An M8 screw in the end of a 22 mm shaft pulls a hub up against the shaft's shoulder, and this washer passes the pull from the screw's 13 mm head to the hub. It bears on a ring-shaped seat around the 22 mm bore, at the bottom of a 34 mm counterbore; the shaft ends 1 mm behind the seat. From the seat to the closed end of the space there are 19 mm, of which the screw's head takes 8. Tightened to 20 N m, the screw pulls with about 12.5 kN. The yearly number is 600.

The washer is a small plate bent between the screw's head in the middle and the seat outside. Taken from the middle of the head's ring to the middle of the seat's, each half carries 6,250 N over about 5 mm, or 32 N m.

At 8 mm thick, the section beside the hole is 23 × 8 mm and sees 32,000 / 245 = 130 MPa. At 4 mm it would be four times that, above the yield of plain C45. Eight also leaves 3 mm free beyond the screw's head.

I laser cut it from C45 sheet, tumble it and blacken it. The outside is 32 mm, which drops into the 34 mm counterbore and covers most of the seat. The hole is 9 mm, an ordinary clearance for M8 and still wider than the sheet is thick.

CAD program (build123d, mm):

```python
"""End washer."""

from build123d import *

WASHER_D = 32
WASHER_T = 8
CLEAR = {4: 4.5, 6: 6.6, 8: 9}
UP = (Align.CENTER, Align.CENTER, Align.MIN)

with BuildPart() as washer:
    Cylinder(WASHER_D / 2, WASHER_T, align=UP)
    Hole(CLEAR[8] / 2)

result = washer.part
```
